Design the front closure of a steady rest's hydraulic cylinder. It seals and guides the 70 mm piston rod, and lines the cylinder up with the body. Datum: the joint between cylinder and body.

- Cylinder, behind the datum: a recess 220 mm in diameter and 20 mm deep, then a 180 mm bore. A 10.5 mm oil port opens into the bore at 91 mm.
- The piston, 180 mm in diameter, must be stopped at 98 mm. It can arrive with 249 kN, and oil from the port must then still reach its face.
- Body, ahead of the datum: a 60 mm wall with a 130 mm bore.
- Bought seals: rod seal 70 × 85 × 10, guide band 70 × 73 × 25, rod wiper 70 × 78 × 6, O-ring 172 × 5.
- Pressure: 40 bar working, 98 bar at worst.
- Chips are kept out of the body, but some dirt may reach the rod.
- Ten are needed a year.

Rod, cylinder and body must share one axis, so a single turned piece locates all three. It fits the 180 mm bore and, with a 30 mm long spigot, the body's 130 mm bore, each with 0.06 mm of play. The seat in the cylinder, the rod's bore and all grooves are cut in one chucking.

A 20 mm collar fills the recess and is held between cylinder and body, so the flange needs no screws of its own.

The piston stops on its rear end. There the last 14 mm are reduced to 160 mm, which leaves a 10 mm wide ring of oil in front of the port to start the piston back. The remaining face sees 249,000 N / 15,990 mm² = 16 MPa, easy for C45.

Along the rod come the seal, nearest the oil, then the guide band, and the wiper at the outer end. The bore is 70.4 mm, so the band carries the rod and steel doesn't rub on chrome.

The model, in OpenSCAD:

```openscad
// Flange.

$fn = 240;

eps = 0.01;
EDGE = 1;
BORE = 180;
ROD_D = 70;
FLANGE_L = 98;
COLLAR_D = 220;
COLLAR_L = 20;
SPIGOT_D = 130;
SPIGOT_L = 30;

// [start, width, floor diameter]
FLANGE_O_RING = [-66, 6.6, 172];
ROD_SEAL = [-80, 11, 85];
ROD_BAND = [-55, 25, 73];
ROD_WIPER = [22, 6, 78];

module groove(seal, mouth) {
    translate([0, 0, seal[0]])
        ring(min(seal[2], mouth), max(seal[2], mouth), seal[1]);
}

FLANGE_OUTSIDE = [
    [BORE / 2 - 10, -FLANGE_L],
    [BORE / 2 - 10, 14 - FLANGE_L],
    [BORE / 2 - 1.03, 14 - FLANGE_L],
    [BORE / 2 - 0.03, 17 - FLANGE_L],
    [BORE / 2 - 0.03, -COLLAR_L],
    [COLLAR_D / 2 - 0.25, -COLLAR_L],
    [COLLAR_D / 2 - 0.25, 0],
    [SPIGOT_D / 2 - 0.03, 0],
    [SPIGOT_D / 2 - 0.03, SPIGOT_L - 2],
    [SPIGOT_D / 2 - 2.03, SPIGOT_L]
];
FLANGE_BORE = ROD_D + 0.4;
WIPER_MOUTH = 75.5;
// From the spigot's end down to the foot
FLANGE_INSIDE = [
    [WIPER_MOUTH / 2, SPIGOT_L],
    [WIPER_MOUTH / 2, SPIGOT_L - 5],
    [FLANGE_BORE / 2, SPIGOT_L - 5],
    [FLANGE_BORE / 2, EDGE - FLANGE_L],
    [FLANGE_BORE / 2 + EDGE, -FLANGE_L]
];

module ring(inside, outside, width) {
    difference() {
        cylinder(d = outside, h = width);
        translate([0, 0, -eps])
            cylinder(d = inside, h = width + 2 * eps);
    }
}

module flange() {
    difference() {
        rotate_extrude()
            polygon(concat(FLANGE_OUTSIDE, FLANGE_INSIDE));
        groove(FLANGE_O_RING, BORE);
        for (seal = [ROD_SEAL, ROD_BAND, ROD_WIPER])
            groove(seal, ROD_D);
    }
}

flange();
```
